Three toothed-belt drives in a wire-processing machine each need a part that holds a servo motor over its belt and lets the belt be tightened: 180 parts a year. Two sit on an upright plate and one on a level one.

Datum: the plate's face, on the motor's axis.
- Plate: four M5 threads, 32 apart along the belt and 74 across it.
- Motor: 60 mm square flange, 50 mm pilot 3 high, four 5.5 holes on a 70 circle, shaft 30 long, pointing at the plate.
- Pulley on the shaft: from 11 to 38 above the plate. Its toothed part, up to 31, is 35 across; its hub is 28.
- The belt leaves along one direction, up to 50 wide over its strands.
- Centre distance adjustable by 2.5 each way.
- Load: 3.8 N m peak at a pitch radius of 15.9, so 240 N of belt pull.

The belt has to run out between plate and motor, which makes the part a bridge. It is milled from a 6061 block, 64 × 88 × 43 mm, with the channel cut first, and anodised.

Height follows the pulley. Its hub ends at 38 mm and the motor's pilot projects 3 mm, so a face at 43 mm leaves 2 mm between them. The roof is 9 mm thick, enough for the motor's M5 threads, and bored 50 mm for the pilot; the hub turns inside that bore.

The channel is 56 mm wide, 3 mm clear of the belt on each side. The 16 mm legs put the plate screws 37 mm from the axis. A 10 mm washer there starts at 32 mm, outside the motor's 30 mm half width, so the screws can be loosened with the motor on. Their slots are 11 × 6 mm and let an M5 screw shift 3 mm each way along the belt.

CAD program (OpenSCAD, mm):

```openscad
// Motor mount. A bridge over the belt, which runs along x; its slots let the belt be tightened.

$fn = 96;

SERVO_PILOT = 50;
SERVO_PCD = 70;
MOUNT_L = 64;
MOUNT_W = 88;
MOUNT_H = 43;
MOUNT_ROOF = 9;
MOUNT_CHANNEL = 56;
MOUNT_SCREWS = [32, 74];

eps = 0.01;

// A bore with a lead-in, cut down from the origin.
module seat(d, depth, lead = 0.5) {
    translate([0, 0, -depth - eps])
        cylinder(d = d, h = depth + 2 * eps);
    translate([0, 0, -lead])
        cylinder(r1 = d / 2, r2 = d / 2 + lead + eps, h = lead + eps);
}

// A round-ended slot along x.
module slot(length, width) {
    hull()
        for (side = [-1, 1])
            translate([side * (length - width) / 2, 0])
                circle(d = width);
}

// A rectangle with round corners.
module plate(width, height, radius) {
    offset(r = radius)
        square([width - 2 * radius, height - 2 * radius], center = true);
}

difference() {
    linear_extrude(MOUNT_H)
        plate(MOUNT_L, MOUNT_W, 4);

    translate([-MOUNT_L, -MOUNT_CHANNEL / 2, -eps])
        cube([2 * MOUNT_L, MOUNT_CHANNEL, MOUNT_H - MOUNT_ROOF + eps]);

    translate([0, 0, MOUNT_H])
        seat(SERVO_PILOT, MOUNT_ROOF);

    for (angle = [45 : 90 : 315])
        rotate([0, 0, angle])
            translate([SERVO_PCD / 2, 0, MOUNT_H - MOUNT_ROOF - eps])
                cylinder(d = 5, h = MOUNT_ROOF + 2 * eps);

    for (x = [-1, 1], y = [-1, 1])
        translate([x * MOUNT_SCREWS[0] / 2, y * MOUNT_SCREWS[1] / 2, -eps])
            linear_extrude(MOUNT_H + 2 * eps)
                slot(11, 6);
}
```
